If the lift chain of a welding boom breaks, this catch must swing into a ratchet on the column. It turns on a 34.75 mm pin between lugs 42 mm apart. Datum is the pin axis; the column is in front.

- Ratchet: level ledges, edges 90 mm in front, pitch 40 mm.
- Chain: M16 anchor 60 mm behind, pulling up with 8 kN, 15 kN at most.
- Fixed stop: 25 mm above, around 128 mm behind. A 28 mm spring there presses down with 290 N.
- Crush ring: 60 mm diameter, centre 110 mm behind, top 62 mm below. It takes up to 46 kN in a catch.
- It passes a window 48 mm wide, from 22 mm above to 126 mm below, 40 to 65 mm in front.

With the chain tight it must clear the ratchet; swung in, it should bite 15 mm. Dusty hall. Thirty a year.

In a catch the ring's 46 kN at 110 mm is balanced at the nose, 97.5 mm out, by 52 kN. The root of the nose is 22 mm deep and sees about 290 MPa. S355 would leave little in hand for a shock, so the hook is milled from 40 mm 42CrMo4, bought quenched and tempered, with a yield strength of at least 650 MPa. Soft-annealed, it would gain little over S355.

It swings through 13°. Tight, the nose stays about 6 mm clear of the ledges; swung in, its sole lies level and 15 mm deep. The tail's underside is cut at the same 13°, so that it meets the ring flat. The top of the tail lies 25 mm above the pin and rests on the stop.

A 17.5 mm hole takes the chain anchor, and a pocket 5 mm deep keeps the spring in place. The hook trips when the chain pull falls below 290 x 128 / 60 = 620 N. Inner corners have 15 mm radii. At 40 mm thick it has 1 mm of play beside each lug.

The part in FreeCAD (millimetres):

```python
"""Safety hook. The lift chain holds its tail up against the stop; with a slack chain the spring swings its nose into the ratchet."""

import math
import FreeCAD as App
import Part
from FreeCAD import Vector

CLEAR = {3: 3.2, 4: 4.5, 5: 5.5, 6: 6.6, 8: 9, 10: 11, 12: 13.5, 16: 17.5}


def turned_by(point, degrees):
    c, s = math.cos(math.radians(degrees)), math.sin(math.radians(degrees))
    return point[0] * c - point[1] * s, point[0] * s + point[1] * c


BOOM_Y = 310
HOOK_Y = 250
HOOK_T = 40
HOOK_SWING = 13
HOOK_ARM, HOOK_BELLY, HOOK_HEEL, HOOK_TAIL, HOOK_SPRING_AT = 25, 45, 80, 148, 128  # the tail's top and underside, and three places along it, from the pin
HOOK_NOSE = [turned_by(p, HOOK_SWING) for p in ((-85, -65), (-105, -80), (-105, -85), (-75, -85))]  # swung in, its sole lies level and 15 deep on a tooth
HOOK_OUTLINE = [*HOOK_NOSE, (30, -HOOK_BELLY), (HOOK_HEEL, -HOOK_BELLY), (HOOK_TAIL, (HOOK_TAIL - HOOK_HEEL) * math.tan(math.radians(HOOK_SWING)) - HOOK_BELLY),
                (HOOK_TAIL, HOOK_ARM), (36, HOOK_ARM), (14, 32), (-14, 32), (-34, 20)]
HOOK_PIN_D = 35
SPRING_POCKET = 30
SPRING_SEATS = (5, 35)
Y = Vector(0, 1, 0)

points = [Vector(x, y, 0) for x, y in HOOK_OUTLINE]
hook = Part.Face(Part.makePolygon(points + points[:1])).extrude(Vector(0, 0, HOOK_T))

corners = [points[k] + Vector(0, 0, HOOK_T / 2) for k in (0, 4, 8)]
hook = hook.makeFillet(15, [e for e in hook.Edges if any(e.CenterOfMass.distanceToPoint(c) < 0.01 for c in corners)])

pin_hole = Part.makeCylinder(HOOK_PIN_D / 2, HOOK_T)
chain_hole = Part.makeCylinder(CLEAR[16] / 2, HOOK_ARM + HOOK_BELLY, Vector(BOOM_Y - HOOK_Y, HOOK_ARM, HOOK_T / 2), -Y)
spring_pocket = Part.makeCylinder(SPRING_POCKET / 2, SPRING_SEATS[0], Vector(HOOK_SPRING_AT, HOOK_ARM, HOOK_T / 2), -Y)

result = hook.cut(pin_hole).cut(chain_hole).cut(spring_pocket)
Part.show(result)
```
